- Two of these hold the end of a 0.5 mm cloth cover on the front of a sliding machine table, one under the cloth and one on top.
- Datum: the table's flat top and the middle of its front edge. The table is 490 mm wide.
- Threads in the table: M4 at ±40, ±130 and ±220 mm, 8 mm behind the front edge.
- The cloth's underside must run 3 mm above the table top, to meet its side guides.
- Another fitting starts 23 mm behind the front edge; nothing may overhang the front.
- A spring roller pulls the cloth forward with 15 N.
- Glass grit must not get under the clamped end.
- 40 a year.

The lower strip has to lift the cloth by 3 mm, so 3 mm is its thickness. Using the same strip on top leaves one part to make and stock.

It runs the table's full 490 mm, so the cloth is gripped to its edges and grit finds no open end. With the screws 8 mm from the front edge, a 16 mm width puts them in the middle, ends flush with the front and stops 7 mm before the next fitting.

A pull of 15 N over six screws is nothing; stiffness between screws matters more, to keep the cloth pinched. Mild steel does that better than aluminium at this thickness.

The blank is laser-cut flat, with 4.5 mm clearance holes and 2 mm corner radii that won't cut the cloth. Blackening slows rust.

The model, in build123d:

```python
"""Cover strip. Its origin is the middle of its underside; on the table that is 8 mm behind the middle of the front edge."""

from build123d import *

CLEARANCE = {3: 3.4, 4: 4.5, 5: 5.5, 6: 6.6, 8: 9, 10: 11}  # ISO 273, medium
TUBE = 50
RAIL_Z = (97, 827)  # middles of the lower and upper frame rails
FRAME_TOP = RAIL_Z[1] + TUBE / 2
PAD = 12
BED_Z = (FRAME_TOP + PAD, FRAME_TOP + PAD + 20)
BED = BED_Z[1]
SEAT = 2  # depth of the seats in the bed for the table's guide rails
CARRIAGE_X = 245
CARRIAGE_Z = (BED - SEAT + 30, BED - SEAT + 50)
CARRIAGE = CARRIAGE_Z[1]
COVER_Z = 935
COVER_STRIP, COVER_STRIP_X = (16, COVER_Z - CARRIAGE), (40, 130, 220)  # width and thickness, and the holes' places to each side; the cloth lies flat between two strips
X = (1, 0, 0)
Y = (0, 1, 0)
Z = (0, 0, 1)
SIDES = (1, -1)


def facing(point, way, x=None):
    """A place whose z axis points along way."""
    return Location(Plane(point, x or (Y if way[0] else X), way))


def both(*values):
    return [side * value for side in SIDES for value in values]


def mid(span):
    return sum(span) / 2


CUT = Mode.SUBTRACT
ACROSS = {"x": "yz", "y": "xz", "z": "xy"}


def sym(half):
    return -half, half


def prism(axis, span, outline, mode=Mode.ADD):
    """An outline across the axis, extruded over span. A corner's third number is its radius."""
    plane = {"x": Plane.YZ.offset(min(span)), "y": Plane.XZ.offset(-max(span)), "z": Plane.XY.offset(min(span))}[axis]
    with BuildPart() as solid:
        with BuildSketch(plane) as sketch:
            Polygon(*[corner[:2] for corner in outline], align=None)
            for u, v, radius in (corner for corner in outline if len(corner) > 2 and corner[2]):
                fillet(sketch.vertices().sort_by_distance((u, v, 0))[0], radius)
        extrude(amount=abs(span[1] - span[0]), dir=plane.z_dir)
    add(solid.part, mode=mode)


def rounded(u, v, radius):
    return [(u[0], v[0], radius), (u[1], v[0], radius), (u[1], v[1], radius), (u[0], v[1], radius)]


def rod(axis, span, d, points, mode=Mode.ADD):
    way = {"x": X, "y": Y, "z": Z}[axis]
    spots = [dict(zip(ACROSS[axis] + axis, (*point, mid(span)))) for point in points]
    with Locations(*[facing((spot["x"], spot["y"], spot["z"]), way) for spot in spots]):
        Cylinder(d / 2, abs(span[1] - span[0]), mode=mode)


with BuildPart() as strip:
    prism("z", (0, COVER_STRIP[1]), rounded(sym(CARRIAGE_X), sym(COVER_STRIP[0] / 2), 2))
    rod("z", (0, COVER_STRIP[1]), CLEARANCE[4], [(x, 0) for x in both(*COVER_STRIP_X)], CUT)

result = strip.part
```
